- Top end of a drop-out fuse holder: it seats the fuse link, takes the cap, and gives a lineman's hook stick or load-break tool its hold.
- Datum: the axis and top end of the holder's glass-epoxy tube, 25.4 mm outside. The tube's liner is 17 mm outside with a 12.7 mm bore and must not be pierced.
- The link drops in from above. Its 19 mm button seats 21 mm above the tube's end, over a 12.7 mm bore.
- The cap has an M22 x 1.5 internal thread, and its skirt reaches 11 mm below that seat.
- When shut, the ferrule stands between the legs of a fixed hook, 17.8 mm to each side of the axis. The hook's support is 21 mm from the axis on the insulator side, 7.5 mm below the tube's end. It must stop a slammed holder.
- Tools need an eye at least 25 mm clear, on the side away from the insulator. They pull with 200 N.
- 20,000 a year, for -40 to 45 °C, sun and ice.

A socket, a threaded neck, a pull ring and a stop have to sit on one small body. I cast them together in aluminium bronze, which keeps the thread free of rust. The ring and its web lie in the body's middle plane, so the wax leaves a simple die. The neck is turned and threaded afterwards, and the bore and pin holes are cut.

The ring is 34 mm inside, of 6 mm round section. A straight 200 N pull bends it by about 0.318 × 200 × 20 = 1,270 N mm, or 60 MPa.

The tube is cemented 33 mm deep in a 25.6 mm socket. Two 3 mm spring pins back up the cement. They cross 12.5 mm from the axis, so they cut into the tube's wall but stay 2.5 mm clear of the liner.

The body is 32 mm across and has just under 2 mm to each leg of the hook, which centres it on closing. A round bumper ends 18.2 mm from the axis, so it meets the support after 3 mm of overtravel.

The neck is 16 mm long, so the cap's skirt ends 5 mm above the shoulder and the cap tightens on the link's button.

The model, in OpenSCAD:

```openscad
// Top ferrule. The origin is on the tube's axis at the ferrule's lower end, 33 mm below
// the tube's top end; +z is up and +x points to the insulator.

$fn = 96;
eps = 0.01;

SPRING_PIN_D = 3;
SPRING_PIN_L = 24;
TUBE_Z = 8;
TUBE_D = 25.4;
TUBE_L = 510;
BORE_D = 12.7;
BOND = 0.1;
FERRULE_D = 32;
CROSS_PIN_X = 12.5;
PIN_BOSS_D = 9;
TOP_FERRULE_Z = 485;
TOP_FERRULE_L = 38;
TOP_PIN_Z = 15;
SHOULDER_R = 2;
SOCKET_L = TUBE_Z + TUBE_L - TOP_FERRULE_Z;
NECK_L = 16;
RELIEF_D = 19.5;
RELIEF_L = 5;
THREAD_D = 22;
THREAD_CHAMFER = 1;
RING_AT = [-52.5, 1];
RING_D = 40;
RING_T = 6;
WEB = [[-14, 1], [-14, 36], [-38, 15], [-32.5, 1]];
WEB_T = 4;
WEB_RIB_W = 5.5;
WEB_RIB_T = 3;
BUMPER = [18.2, 25.5];
BUMPER_D = 7;  // meets the hook support after 3 of overtravel, with the cap still in the fixed top contact's socket

machined = true;

module spot(point, y = 0) {
    translate([point[0], y, point[1]]) children();
}

// Extrudes an XZ outline evenly to both sides of y = 0.
module upright(thickness) {
    rotate([90, 0, 0])
        linear_extrude(thickness, center = true) children();
}

// The edge view of a straight strip along its middle line.
module band(a, b, thickness) {
    way = b - a;
    translate(a)
        rotate(atan2(way[1], way[0]))
            translate([0, -thickness / 2])
                square([norm(way), thickness]);
}

module body() {
    top = TOP_FERRULE_L + NECK_L;
    rotate_extrude()
        polygon(concat(
            [[0, 0], [FERRULE_D / 2, 0]],
            [for (i = [0 : 24])
                [FERRULE_D / 2 - SHOULDER_R + SHOULDER_R * cos(i * 90 / 24),
                 TOP_FERRULE_L - SHOULDER_R + SHOULDER_R * sin(i * 90 / 24)]],
            [[RELIEF_D / 2, TOP_FERRULE_L],
             [RELIEF_D / 2, TOP_FERRULE_L + RELIEF_L],
             [THREAD_D / 2, TOP_FERRULE_L + RELIEF_L],
             [THREAD_D / 2, top - THREAD_CHAMFER],
             [THREAD_D / 2 - THREAD_CHAMFER, top],
             [0, top]]
        ));
}

module ring() {
    spot(RING_AT)
        rotate([90, 0, 0])
            rotate_extrude()
                translate([RING_D / 2, 0]) circle(d = RING_T);
}

module cross_pins(d, l) {
    for (side = [-1, 1])
        translate([side * CROSS_PIN_X, 0, TOP_PIN_Z])
            rotate([90, 0, 0])
                cylinder(d = d, h = l, center = true);
}

difference() {
    union() {
        body();
        upright(WEB_T) polygon(WEB);
        upright(WEB_RIB_W) band(WEB[1], WEB[2], WEB_RIB_T);
        ring();
        spot(BUMPER)
            rotate([0, -90, 0])
                cylinder(d = BUMPER_D, h = BUMPER_D);
        cross_pins(PIN_BOSS_D, SPRING_PIN_L);
    }
    translate([0, 0, -eps])
        cylinder(r = TUBE_D / 2 + BOND, h = SOCKET_L + eps);
    if (machined) {
        cross_pins(SPRING_PIN_D, SPRING_PIN_L + 2 * eps);
        translate([0, 0, -eps])
            cylinder(d = BORE_D, h = TOP_FERRULE_L + NECK_L + 2 * eps);
    }
}
```
